One of these sits on each end of a toy's crankshaft. It moves a front leg and, on one side, also the head.

Distances run along the shaft from the toy's middle. The shaft is a steel hexagon, 3 mm across flats, ending at 15.5. The gearbox gives a Ø6.12 bearing from 8.2 to 11.5. At 11.7 to 14.5 lies a slide with a loop 13.2 mm wide, which must travel 3.3 mm each way and must not slip off outward. A leg lever has a Ø6.2 bore from 16.9 to 26.8. It also slides on a fixed pin 12 mm from the shaft, and has to lift 5 mm and swing 12° each way. The slide is on the toy's left, and its motion lags the leg's by 120°.

It turns at 84 rpm, anticlockwise seen from the left. A clutch limits torque to 80 mN m, and a twisted leg loads the lever with 47 N. Volume: 400,000 a year.

A throw of 2.5 mm gives both leg motions: 2 x 2.5 = 5 mm of lift, and asin(2.5/12) = 12°. The pin is Ø6, hollow to Ø2.2 so that it cools evenly. With 47 N halfway along it, some 4.8 mm out, it sees 226/20.8 = 11 MPa.

The slide runs on a Ø13 disc set 3.3 mm off centre, 120° from the pin. A Ø15.6 flange outside the disc keeps the slide on, and fits in the room before the lever.

The Ø6 journal turns in the gearbox. A hexagonal bore, 0.08 mm under the shaft's size, grips the last 7.4 mm of shaft; its flats carry the torque.

Acetal suits three sliding faces at 84 rpm. Everything steps along one axis, so a two-part mould parted at the flange makes it. Both sides use the same piece, and the disc simply idles where there is no slide.

The model, in build123d:

```python
"""Crank. Journal, the neck's eccentric with the flange that keeps the slide on, and the leg's pin, which lies toward +X."""

import math
from build123d import *

DRAFT = 0.8
GAP = 0.1  # round a piece that only sits in its place
PLAY = 0.2  # on the diameter of a running fit
TIGHT = 0.08  # on the diameter of a press fit
THROW, CRANK_PIN_D, CRANK_PIN_END, PIN_LEAD = 2.5, 6, 26.4, 0.9
JOURNAL_D, JOURNAL_START, SHAFT_AF, SHAFT_LENGTH = 6, 8.1, 3, 31
LEVER_FACE = 16.9
ECCENTRIC, ECCENTRIC_D, ECCENTRIC_LEAD, ECCENTRIC_FLANGE = 3.3, 13, -120, (15.6, 1.1)
SLIDE_THICK = 2.8
CASE_HALF = 11.5


def polar(length, angle):
    return Vector(length * math.cos(math.radians(angle)), length * math.sin(math.radians(angle)))


SLIDE_FACE = CASE_HALF + PLAY
SLIDE_BACK = SLIDE_FACE + SLIDE_THICK + PLAY


def peg(at, d, start, end, draft=DRAFT):
    """A round along Z, d across at start, that narrows toward end by draft (or widens, if that is negative)."""
    plane, length = Plane((*tuple(at)[:2], start), z_dir=(0, 0, end - start)), abs(end - start)
    if not draft:
        return Solid.make_cylinder(d / 2, length, plane)
    return Solid.make_cone(d / 2, d / 2 - length * math.tan(math.radians(draft)), length, plane)


def lead_in(at, d, mouth, way=1):
    """The chamfer at a hole's mouth; way is the direction of the hole along Z."""
    return peg(at, d + 0.8, mouth - 0.1 * way, mouth + 0.5 * way, 45)


def pin(at, d, root, tip, lead=0.35):
    """A drafted pin with a chamfered tip."""
    with BuildPart() as part:
        add(peg(at, d, root, tip))
        chamfer(part.edges().filter_by(GeomType.CIRCLE).sort_by(Axis.Z, reverse=tip < root)[-1], lead)
    return part.part


def hexagon(across_flats, start, end, taper=0):
    with BuildPart() as bar:
        with BuildSketch(Plane.XY.offset(start)):
            RegularPolygon(across_flats / 2, 6, major_radius=False)
        extrude(amount=end - start, taper=taper)
    return bar.part


throw, eccentric, cheek = (THROW, 0), polar(ECCENTRIC, ECCENTRIC_LEAD), SLIDE_BACK + ECCENTRIC_FLANGE[1]
with BuildPart() as crank:
    add([peg((0, 0), JOURNAL_D, SLIDE_FACE, JOURNAL_START, 0), peg(eccentric, ECCENTRIC_D, SLIDE_FACE, SLIDE_BACK, 0), peg(eccentric, ECCENTRIC_FLANGE[0], SLIDE_BACK, cheek, 0),
         peg((0, 0), JOURNAL_D, cheek, LEVER_FACE - GAP), peg(throw, CRANK_PIN_D + 2.4, SLIDE_BACK, LEVER_FACE - GAP, 0), pin(throw, CRANK_PIN_D, LEVER_FACE - GAP, CRANK_PIN_END, PIN_LEAD),
         peg(throw, CRANK_PIN_D + 0.6, LEVER_FACE - GAP, LEVER_FACE + 0.4, 45)])
    add([hexagon(SHAFT_AF - TIGHT, 0, SHAFT_LENGTH / 2 + 0.2), lead_in((0, 0), SHAFT_AF + 0.2, JOURNAL_START), peg(throw, 2.2, CRANK_PIN_END + 1, LEVER_FACE)], mode=Mode.SUBTRACT)

result = crank.part
```
